A trolley runs on two 51 mm pipes with hollow-tread rollers. If a roller ever climbs its pipe, something has to catch the pipe from the inside before the roller drops off. That is this part, 40 of them a year.

It hangs from the flat underside of a 5 mm steel floor plate. Measured from its centre on that face, the pipe's axis is 53 mm to the side and 99.5 mm down, so the crown is 74 mm down. A roller standing with its rim on the crown lifts its axle by 9 mm. The two axles are 840 mm apart, and the guide's centre is 108 mm beyond the nearer one, toward the trolley's end. Allow for a sideways push of 650 N at the pipe. On the path between rows the ground is 174 mm below the plate. It gets wet and is knocked about.

The length decides whether this works. When one end climbs alone, the guide rises 9 x 948 / 840 = 10.2 mm and the crown is 84.2 mm below the plate, so anything shorter passes over the pipe. A guide 84 mm long misses the crown by 0.2 mm. With both ends up it overlaps by only 1 mm, near the top of the pipe, where a slope of 16 degrees lets it ride over. So this one is 110 mm long: its flat side reaches down to the pipe's axis even at the full lift, 99.5 + 10.2 = 109.7 mm below the plate, and it still clears the path by 64 mm. It is a last guard, and it needs a trial on real pipe.

A plain 40 mm square bar of 6061 does the job: sawn, tapped, tumbled and anodised. Its side stands 33 mm from the pipe's axis, so it never touches in normal running.

At the guide's tip, the push of 650 N at 110 mm gives 72 Nm at the plate. Two M6 screws on the centre line, 20 mm from the edge the bar tips over, share 3,600 N. Their threads are 18 mm deep and 20 mm apart along the pipe.

CAD program (CadQuery, mm):

```python
"""Rail guide. Hangs inside the pipe, and keeps a roller that climbs from leaving it."""

import cadquery as cq

GUIDE_W = 40
GUIDE_H = 110  # reaches down to the pipe's axis even when a roller stands on the crown
GUIDE_R = 2
PITCH = {6: 1}
POINT = 0.3  # length of a drill's point, in diameters


def tapped(m, thread):
    """Cutter for a tapped hole, down from the origin. Threads are plain, at their major diameter."""
    d = m - PITCH[m]
    depth = thread + 2 * PITCH[m]
    return (
        cq.Workplane("XZ")
        .polyline([
            (0, 0),
            (m / 2, 0),
            (m / 2, -thread),
            (d / 2, -thread),
            (d / 2, -depth),
            (0, -depth - POINT * d),
        ])
        .close()
        .revolve(360, (0, 0), (0, 1))
    )


GUIDE_TAPS = [tapped(6, 18).translate((0, y, 0)) for y in (-10, 10)]

guide = (
    cq.Workplane("XY")
    .rect(GUIDE_W, GUIDE_W)
    .extrude(-GUIDE_H)
    .edges("|Z")
    .fillet(GUIDE_R)
)
for tap in GUIDE_TAPS:
    guide = guide.cut(tap)

result = guide
```
